- Close the open channel under a spraying drone's glass-filled nylon body, so that channel and cover resist bending and twisting together. 2,000 a year.
- Datum: the body's centre on its flat floor; y runs to the tail.
- The channel surrounds a well, ±125 wide from y -137 backward, with front corners of radius 20 and a 2.7 wall. Its outer walls' inner faces lie at x ±173 (y -207 to -161) and ±159.3 (y -132 to 102). The body's edge is about 3 further out.
- Leg mounts clamp through the cover with M5 screws at x ±145.6, y ±109 and ±161. A pump does so with M4 at x 50 and 100, y -254 and -190. The body has five more M4 inserts for the cover alone, at (±145.6, -42), (±145.6, 22) and (-50, -190).
- Keep free: 20 mm floor openings at (-92, -228) and (-51, -265), and a moulding scar on the well's edge at (126, -30).
- Each side arm brings up to 154 N m into the body.
- Spray and wash water must not collect inside.

The cover works as the lower flange of the channel, so it must be joined to both walls along their length. I mould it in PA6-GF30, like the body: both then swell and expand alike, and the bond isn't sheared by the difference.

The plate is 3 mm thick and shaped as a horseshoe, open at the back round the well. Tongues 2 wide and 3 high stand just inside the channel's walls, with 0.2 mm for adhesive. They locate the cover and add bonded area.

Eight 5.5 mm holes take the leg screws and four of 4.5 mm the pump's, so those loads clamp cover and body together. Five more 4.5 mm holes, two along each side and one in the cross beam, hold the bond shut between them.

A notch in the front edge, from x -108 to 38, leaves both floor openings free. A small relief at y -30 clears the scar. Four 4 mm holes drain the channel.

The model, in build123d:

```python
"""Belly cover. A horseshoe round the wells. Its tongues lie along the channel's walls; pump and legs are screwed on through it."""

import math
from build123d import *

DRAFT = 0.6  # deep moulded walls
CAST_DRAFT = 1.5  # die castings and shallow mouldings
BELLY = 548  # the body's floor above the ground
WELL_WALL = 2.7
WAIST, CHEEK = 162, 176  # half widths at the floor
NOSE_FLOOR = [(0, -322), (116, -305), (152, -282), (CHEEK, -214), (CHEEK, -160.5), (WAIST, -131)]
WELL_HALF = 125
WELL_R = 20
TANK_WELL = (-137, 64.2)
UNDER_DECK = [(173, -207), (173, -161), (159.3, -132), (159.3, 102)]  # ribbed channel for the trunk leads
COVER_T, COVER_TONGUE, COVER_BOND, COVER_ENDS, COVER_NOTCH = 3, (2, 3), 0.2, (-262, 176), (-108, 38, -215)
BODY_GATE, GATE_RELIEF = (WELL_HALF + WELL_WALL / 2, -30), 10  # the body is gated midway between nose and tail, and the cover's edge is notched round the scar
COVER_SCREWS, COVER_DRAINS = [(s * 145.6, y) for y in (-42, 22) for s in (1, -1)] + [(-50, -190)], [(s * 135, y) for y in (-195, 90) for s in (1, -1)]
PUMP_Y = -222
PUMP_PORT_X = 54
PUMP_FEET = [(x, y) for x in (-46, 4) for y in (-32, 32)]
CHIN_SCREWS = [(-30, -273), (30, -273)]
TRACK = 564
LEG_Y = 135
SPLAY = 15
FOAM_D = 42
FLANGE_SCREW = 26


def lean(length, degrees=DRAFT):
    return abs(length) * math.tan(math.radians(degrees))


def rod(a, b, d, d_end=None):
    """A cylinder or cone from a to b."""
    way = Vector(b) - Vector(a)
    plane = Plane(Vector(a), z_dir=way)
    return Solid.make_cylinder(d / 2, way.length, plane) if d_end in (None, d) else Solid.make_cone(d / 2, d_end / 2, way.length, plane)


def peg(a, b, d, degrees=DRAFT):
    """A drafted boss or core pin, d across at a."""
    return rod(a, b, d, d - 2 * lean((Vector(b) - Vector(a)).length, degrees))


def outline(points, radius=0):
    """A flat sketch through the points, facing +Z, with rounded corners."""
    turn = sum(a[0] * b[1] - a[1] * b[0] for a, b in zip(points, points[1:] + points[:1]))
    face = Face(Wire.make_polygon(points if turn > 0 else points[::-1]))
    return face.fillet_2d(radius, face.vertices()) if radius else face


def oblong(x0, x1, y0, y1, radius=0):
    return outline([(x0, y0), (x1, y0), (x1, y1), (x0, y1)], radius)


def both(half):
    """The right half of a plan, completed by its mirror image."""
    return half + [(-p[0], *p[1:]) for p in half[::-1] if p[0]]


def prism(sketch, start, end, draft=0, plane=Plane.XY):
    """The sketch extruded from one level of the plane to another; draft narrows it on the way, or widens it if negative."""
    if draft < 0:
        sketch = Face(sketch.outer_wire().offset_2d(lean(end - start, -draft), kind=Kind.INTERSECTION))
        start, end, draft = end, start, -draft
    face, way = plane.offset(start).location * sketch, plane.z_dir * (end - start)
    if not draft:
        return Solid.extrude(face, way)
    return Solid.extrude_taper(face if face.normal_at().dot(way) > 0 else -face, way, draft)


def spot(place, *point):
    return (place * Pos(*point)).position


LEG_RISE = BELLY - COVER_T - FOAM_D / 2
LEG_TOP_X = TRACK / 2 - lean(LEG_RISE, SPLAY)
CORNERS = [Pos(0, y, 0) * Rot(0, 0, turn) for y in (-LEG_Y, LEG_Y) for turn in (0, 180)]
MOUNT_AT = [corner * Pos(LEG_TOP_X, 0, BELLY - COVER_T) for corner in CORNERS]
FLANGE_HOLES = [(4, -FLANGE_SCREW), (4, FLANGE_SCREW)]


def well_plan(y, grow=0):
    """The tank's well has wide front corners, where the rails twist the cross beam."""
    plan = oblong(-WELL_HALF - grow, WELL_HALF + grow, y[0] - grow, y[1] + grow)
    plan = plan.fillet_2d(2 + grow, plan.vertices().sort_by(Axis.Y)[2:])
    return plan.fillet_2d((WELL_R if y[0] < 0 else 2) + grow, plan.vertices().sort_by(Axis.Y)[:2])


def leg_inserts():
    return [tuple(spot(mount, x, y, 0))[:2] for mount in MOUNT_AT for x, y in FLANGE_HOLES]


def belly_inserts():
    return [(PUMP_PORT_X - x, PUMP_Y + y) for x, y in PUMP_FEET] + CHIN_SCREWS + COVER_SCREWS


def cover_holes():
    return [(x, y, 5.5) for x, y in leg_inserts()] + [(x, y, 4.5) for x, y in belly_inserts() if (x, y) not in CHIN_SCREWS] + [(x, y, 4) for x, y in COVER_DRAINS]


(front, back), (left, right, notch), (width, height) = COVER_ENDS, COVER_NOTCH, COVER_TONGUE
side, wells = [(WAIST - 4, front), *((x - 0.3, y) for x, y in NOSE_FLOOR[3:]), (WAIST - 0.3, back)], (TANK_WELL[0], back + 20)
with BuildPart() as cover:
    add(prism(outline([(right, notch), (right, front), *both(side), (left, front), (left, notch)], 3), 0, -COVER_T, CAST_DRAFT))
    relief = oblong(WELL_HALF - 3, WELL_HALF + WELL_WALL, BODY_GATE[1] - GATE_RELIEF / 2, BODY_GATE[1] + GATE_RELIEF / 2)
    add([prism(plan, -COVER_T, 0, CAST_DRAFT) for plan in (well_plan(wells, 0.4), relief)], mode=Mode.SUBTRACT)
    channel, end = outline(both(UNDER_DECK)).outer_wire(), UNDER_DECK[-1][1] - 4
    band = Face(channel.offset_2d(-COVER_BOND, kind=Kind.INTERSECTION), [channel.offset_2d(-COVER_BOND - width, kind=Kind.INTERSECTION)])
    outer = [band & oblong(s * (LEG_TOP_X + 8), s * CHEEK, UNDER_DECK[0][1], end) for s in (1, -1)]
    inner = prism(well_plan(wells, WELL_WALL + COVER_BOND + width), 0, height, CAST_DRAFT).cut(prism(well_plan(wells, WELL_WALL + COVER_BOND), 0, height, -CAST_DRAFT))
    add([*(prism(tongue.face(), 0, height, CAST_DRAFT) for tongue in outer), inner.split(Plane.ZX.offset(end), Keep.BOTTOM)])
    add([peg((x, y, 0), (x, y, -COVER_T), d, -CAST_DRAFT) for x, y, d in cover_holes()], mode=Mode.SUBTRACT)

result = cover.part
```
